Next to the motor of a micro servo, this gear stands on a 2.7 mm boss, runs on a fixed 1 mm steel pin at about 5,400 rpm and passes on 6.5 mN m at stall. A brass motor pinion (9 teeth, module 0.2, 20°, shifted outward by 0.5 modules, tips 2.38 mm, up to z = 1.95) drives it at 5.33:1 from an axis 5.7 mm to one side; 6.1 mm to the other side it drives a 38-tooth nylon wheel (module 0.254, 20°, shifted inward by 0.4 modules, tips 9.92 mm) lying from z = 1.05 to 2.05 above its underside. The next gear on the pin rests on it at z = 2.3 and may have a moulding scar round its bore, up to 1.5 mm across. The housing is 10.4 mm wide inside, and 300,000 gears a year are wanted.

Speed matters more than strength here. At stall the pinion's teeth pass on only 6.5 mN m / 1.27 mm = 5.1 N, so I choose acetal, which runs well against both brass and nylon, and mould wheel and pinion in one.

The ratio gives 48 teeth. The wheel is 9.82 mm across, which the housing just admits, and 0.8 mm thick, so it passes 0.25 mm under the wheel it drives. The pinion has 10 teeth, shifted outward by 0.4 modules to thicken their roots, and reaches from z = 0.8 to 2.2, past both faces of its mate.

The hub ends 0.1 mm above the teeth and carries the next gear. A counterbore of 1.55 mm, 0.35 deep, keeps that gear's scar off the bearing face. The bore is 1.04 mm, for free running on the pin.

The model, in CadQuery:

```python
"""First gear. The third gear stands on its hub."""

from math import acos, cos, pi, radians, sin, tan
import cadquery as cq


class Stage:
    def __init__(self, centres, pinion, wheel, face, angle, shift, pinion_tip, wheel_tip):
        self.centres = centres
        self.pinion = pinion
        self.wheel = wheel
        self.face = face
        self.angle = angle
        self.shift = shift
        self.pinion_tip = pinion_tip
        self.wheel_tip = wheel_tip


COVER_H = 5.5
MIDDLE_H = 10.2
SEAM = COVER_H + MIDDLE_H
CENTRES = 6.1
MOTOR_CENTRES = 5.7
STAGE_1 = Stage(MOTOR_CENTRES, 9, 48, 0.8, 20, 0.5, 2.38, 9.82)
STAGE_2 = Stage(CENTRES, 10, 38, 1, 20, 0.4, 3.26, 9.92)
BACKLASH = 0.03  # taken off the wheel's teeth; the bores' play adds to it
ROOT_CLEAR = 0.06  # under the mate's tips
ROOT_ROUND = 0.45  # modules
WHEEL_GAP = 0.25  # between wheels that lie over each other
RUNNING = 0.04  # moulded bore over its shaft; the bores are formed on ground core pins
THRUST_H = 0.1  # the hub over a pinion's teeth
THRUST_INSET = 0.05  # from the pinion's roots
DECK_BOSS_H = 0.15
SCAR_D = 1.55  # the counterbore under a gear that clears the scar of its ring gate
SCAR_DEPTH = 0.35
GEAR_1_Z = SEAM + DECK_BOSS_H
GEAR_2_Z = GEAR_1_Z + STAGE_1.face + WHEEL_GAP
GEAR_3_Z = GEAR_2_Z + STAGE_2.face + WHEEL_GAP
PIN_D = 1


def level(z):
    return cq.Workplane("XY", origin=(0, 0, z))


def root_r(stage, pinion):
    return stage.centres - (stage.wheel_tip if pinion else stage.pinion_tip) / 2 - ROOT_CLEAR


def gear_outline(plane, stage, pinion, facing):
    """Involute teeth with round roots. A pinion has a tooth, a wheel a gap, at the angle facing."""
    teeth, shift, tip, thinner = (stage.pinion, stage.shift, stage.pinion_tip / 2, 0) if pinion else (stage.wheel, -stage.shift, stage.wheel_tip / 2, BACKLASH)
    module, alpha = 2 * stage.centres / (stage.pinion + stage.wheel), radians(stage.angle)
    base, root = module * teeth / 2 * cos(alpha), root_r(stage, pinion)
    throat = root + ROOT_ROUND * module

    def involute(angle):
        return tan(angle) - angle

    def flank(r, middle, side):
        half = (pi / 2 + 2 * shift * tan(alpha) - thinner / module) / teeth + involute(alpha) - involute(acos(min(base / r, 1)))
        angle = radians(middle) + side * half
        return r * cos(angle), r * sin(angle)

    pitch = 360 / teeth
    arcs = ((0, 0.1, 0.3), (0.3, 0.6, 1)) if pinion else ((0, 0.4, 1),)
    first = facing + (0 if pinion else pitch / 2)
    outline = plane.moveTo(*flank(throat, first, -1))
    for k in range(teeth):
        middle = first + pitch * k
        rising = [[flank(throat + f * (tip - throat), middle, -1) for f in arc] for arc in arcs]
        falling = [[flank(throat + f * (tip - throat), middle, 1) for f in arc] for arc in arcs]
        for _, through, end in rising:
            outline = outline.threePointArc(through, end)
        outline = outline.threePointArc(flank(tip, middle, 0), flank(tip, middle, 1))
        for end, through, _ in reversed(falling):
            outline = outline.threePointArc(through, end)
        outline = outline.threePointArc(flank(root, middle + pitch / 2, 0), flank(throat, middle + pitch, -1))
    return outline.close()


def compound_gear(driven, driving, height, bore, wheel_meshes, pinion_meshes):
    """The wheel of one stage under the pinion of the next; they mesh at the two angles given."""
    wheel = gear_outline(level(0), driven, False, wheel_meshes).extrude(driven.face)
    pinion = gear_outline(level(driven.face), driving, True, pinion_meshes).extrude(height - THRUST_H - driven.face)
    hub = level(0).circle(root_r(driving, True) - THRUST_INSET).extrude(height)
    return wheel.union(pinion).union(hub).cut(level(0).circle(bore / 2).extrude(height))


height = GEAR_3_Z - GEAR_1_Z
gear = compound_gear(STAGE_1, STAGE_2, height, PIN_D + RUNNING, 180, 0)
gear = gear.cut(level(height).circle(SCAR_D / 2).extrude(-SCAR_DEPTH))

result = gear
```
